A servo's turning bracket bolts to this disc, which sits on a 25-tooth spline, 5.8 mm over the teeth and 5.2 mm at the roots, running 3.4 mm down from the shaft's end. The bracket's face lies 1.35 mm beyond that end and has an 8 mm centre hole and four M3 screws on a 14 mm circle, reaching 3.1 mm past its face; the case's 13.6 mm boss lies 3.6 mm below the shaft's end. It passes 2.0 N·m when the arm is blocked, is held by an M3 screw into the shaft, must go on by hand because pressing would load a small bearing, and has to be set to the tooth marked by a notch in the shaft, with one of the bracket's four screws in line with that notch; 60,000 a year.

Going on by hand decides the fit. The socket is broached 0.03 mm over the spline, and anodising takes up part of that. Under light loads the little play left is held by the centre screw's clamping.

Turned 6061-T6 is strong enough. About 2.5 mm of spline engages, and 2.0 N·m at 2.8 mm radius puts some 46 MPa on the flanks if all 25 share it. An undercut at the socket's floor gives the broach somewhere to end.

The hub is 9 mm across and stops 0.3 mm above the case's boss. The 20 mm flange is 2.3 mm thick and tapped M3 right through, so there are no nuts. The screws' tips stand out 0.8 mm below it, still clear of the boss. A 1.35 mm floor over the shaft's end takes the centre screw's head inside the bracket's hole.

A small dot on the face, 4.5 mm from the axis, shows which way to set the disc against the notch.

CAD program (build123d, mm):

```python
"""Drive disc. z runs along the shaft toward the bracket, with the shaft's end at z = 18 and its notch on +x."""

from math import cos, pi, sin
from build123d import *

SPLINE_TEETH, SPLINE_D, SPLINE_ROOT = 25, 5.8, 5.2
SHAFT_END = 18.0
M3 = 3
M3_CLEAR = 3.2
INDEX_W, INDEX_DEPTH, INDEX_R = 0.6, 0.3, 4.5  # the dot's diameter, depth and distance from the axis; it marks where the shaft's notched tooth goes
DISC_D, DISC_T, DISC_PCD = 20, 2.3, 14  # the M3 threads are only this long, and the screws' tips stand out
DRIVE_FACE, DRIVE_HUB_D, DRIVE_HUB_END = 19.35, 9, 14.7
SOCKET_PILOT, UNDERCUT_D, UNDERCUT_W = 5.3, 6.0, 0.5  # the spline's socket is drilled, undercut and broached
SOCKET_PLAY = 0.03  # the broach is this much over the 25T spline, so that the anodised disc pushes on by hand
DISC_HOLES = [(DISC_PCD / 2 * cos(k * pi / 2), DISC_PCD / 2 * sin(k * pi / 2)) for k in range(4)]


def level(z):
    return Plane.XY.offset(z)


def polar(r, angle):
    return r * cos(angle), r * sin(angle)


def spline_points(play=0.0):
    """The serration, the first tooth on +x; play is added to both diameters."""
    crest, root, step = (SPLINE_D + play) / 2, (SPLINE_ROOT + play) / 2, 2 * pi / SPLINE_TEETH
    return [polar(r, (k + part) * step) for k in range(SPLINE_TEETH) for r, part in ((root, -0.4), (crest, -0.1), (crest, 0.1), (root, 0.4))]


def circles(places, d):
    with BuildSketch() as rounds:
        with Locations(*places):
            Circle(d / 2)
    return rounds.sketch


def half_section(points):
    """A turned piece's section from (diameter, z) points."""
    with BuildSketch(Plane.XZ) as section:
        with BuildLine():
            Polyline([(d / 2, z) for d, z in points], close=True)
        make_face()
    return section.sketch


under, c = DRIVE_FACE - DISC_T, 0.2
with BuildPart() as disc:
    revolve(half_section([(SOCKET_PILOT + 0.6, DRIVE_HUB_END), (DRIVE_HUB_D - 2 * c, DRIVE_HUB_END), (DRIVE_HUB_D, DRIVE_HUB_END + c), (DRIVE_HUB_D, under),
                          (DISC_D - 2 * c, under), (DISC_D, under + c), (DISC_D, DRIVE_FACE - c), (DISC_D - 2 * c, DRIVE_FACE),
                          (M3_CLEAR, DRIVE_FACE), (M3_CLEAR, SHAFT_END), (UNDERCUT_D, SHAFT_END), (UNDERCUT_D, SHAFT_END - UNDERCUT_W),
                          (SOCKET_PILOT, SHAFT_END - UNDERCUT_W), (SOCKET_PILOT, DRIVE_HUB_END + 0.3)]), Axis.Z)
    with BuildSketch(level(DRIVE_HUB_END)):
        Polygon(*spline_points(SOCKET_PLAY), align=None)
    extrude(amount=SHAFT_END - DRIVE_HUB_END, mode=Mode.SUBTRACT)
    extrude(level(under) * circles(DISC_HOLES, M3), DISC_T, mode=Mode.SUBTRACT)
    extrude(level(DRIVE_FACE) * circles([(INDEX_R, 0)], INDEX_W), -INDEX_DEPTH, mode=Mode.SUBTRACT)  # under the bracket

result = disc.part
```
